The pressing head of a therapy machine measures its force with a load cell. A shroud has to cover the cell and its wiring, yet take none of the force past it.

Datum: the head plate's underside, on the probe's axis.

- The load cell, 40 mm across and 18 mm high, hangs from the head plate by four M4 screws on a 32 mm circle, at 60, 120, 240 and 300°. The shroud may be clamped between them.
- An M4 screw also comes down through the head plate at (0, -26).
- Wires arrive through a 5 mm sleeve at (11, 21).
- Two connectors, up to 12.5 mm high, sit beside the cell and reach 31 mm from the axis.
- Below is a warm ring, 76.2 mm across, with its rim 25.5 mm under the datum.
- An M3 × 4 button-head screw plugs the shroud's side at 135°, 22 mm under the datum.
- Thrust is 133 N at work and 280 N at stall.
- Patients may touch it. 24 a year.

Force must go through the cell alone, so the shroud hangs from above and does not reach the warm ring. It is a cup, 25 mm high, that ends 0.5 mm short of the warm ring.

I turn and bore it from 6061-T6 bar. Outside it is 76.2 mm, flush with its neighbour. The 66 mm bore clears the connectors by 2 mm and leaves a wall of 5.1 mm.

The roof is 5 mm thick and is clamped between head plate and load cell. It passes the thrust on in plain compression, and its four 4.5 mm holes let the cell's screws through. An M4 thread at (0, -26) takes the separate screw, which keeps the shroud on the head plate when the cell is taken off. A 5.5 mm hole lets the sleeve and its wires in.

Outer edges are broken by 0.5 mm, because patients may touch them. A small M3 thread runs through the wall near the lower edge and takes the plug screw, which is 4 mm long and so ends inside the 5.1 mm wall. The ring is left bright.

The model, in FreeCAD:

```python
"""Cell ring. Shrouds the load cell, clear of everything below it."""

import math
import FreeCAD as App
import Part
from FreeCAD import Vector

DOWN = Vector(0, 0, -1)
CLEAR = {3: 3.4, 4: 4.5, 5: 5.5, 6: 6.6, 8: 9, 12: 13}
ROUND_D = 76.2
CONDUIT_D = 6
CONDUIT_WALL = 0.5
CONDUIT_AT = (11, 21)
SHROUD_H = 25
SHROUD_BOLT_Y = -26
SEAM = 0.5
RING_PLUG = (135, 3)  # the plug screw's thread: its angle, and its height over the ring's lower edge
SHROUD_ROOF = 5
SHROUD_BORE = 66
GAUGE_CIRCLE = 32
GAUGE_BOLTS = [(GAUGE_CIRCLE / 2 * math.cos(math.radians(a)), GAUGE_CIRCLE / 2 * math.sin(math.radians(a))) for a in (60, 120, 240, 300)]


def bores(mouths, along, d, depth):
    return [Part.makeCylinder(d / 2, depth, at, along) for at in mouths]


def level(spots, z=0):
    return [Vector(x, y, z) for x, y in spots]


RING_PLUG_WAY = Vector(math.cos(math.radians(RING_PLUG[0])), math.sin(math.radians(RING_PLUG[0])), 0)
RING_PLUG_MOUTH = RING_PLUG_WAY * (ROUND_D / 2) + Vector(0, 0, RING_PLUG[1] - SHROUD_H)
CELL_RING_HOLES = (bores(level(GAUGE_BOLTS), DOWN, CLEAR[4], SHROUD_ROOF) + bores(level([CONDUIT_AT]), DOWN, CONDUIT_D - CONDUIT_WALL, SHROUD_ROOF)
                   + bores(level([(0, SHROUD_BOLT_Y)]), DOWN, 4, SHROUD_ROOF) + bores([RING_PLUG_MOUTH], RING_PLUG_WAY * -1, 3, (ROUND_D - SHROUD_BORE) / 2 + 0.5))


def rim(z, way):
    """The broken edge of a head ring's face at z, which looks up (1) or down (-1)."""
    return [(ROUND_D / 2 - SEAM, z), (ROUND_D / 2, z - way * SEAM)]


# Half section of (radius, z), with the hollow's top corner rounded
CORNER_R = 0.4
corner_x = SHROUD_BORE / 2 - CORNER_R
corner_z = -SHROUD_ROOF - CORNER_R
points = ([(corner_x, -SHROUD_ROOF), (0, -SHROUD_ROOF), (0, 0)] + rim(0, 1) + rim(-SHROUD_H, -1)[::-1]
          + [(SHROUD_BORE / 2, -SHROUD_H), (SHROUD_BORE / 2, corner_z)])
points = [Vector(x, 0, z) for x, z in points]
middle = Vector(corner_x + CORNER_R * math.sqrt(0.5), 0, corner_z + CORNER_R * math.sqrt(0.5))
corner = Part.Arc(points[-1], middle, points[0]).toShape()
section = Part.Face(Part.Wire(Part.makePolygon(points).Edges + [corner]))

shroud = section.revolve(Vector(0, 0, 0), Vector(0, 0, 1), 360)
shroud = shroud.cut(CELL_RING_HOLES)

result = shroud
Part.show(result)
```
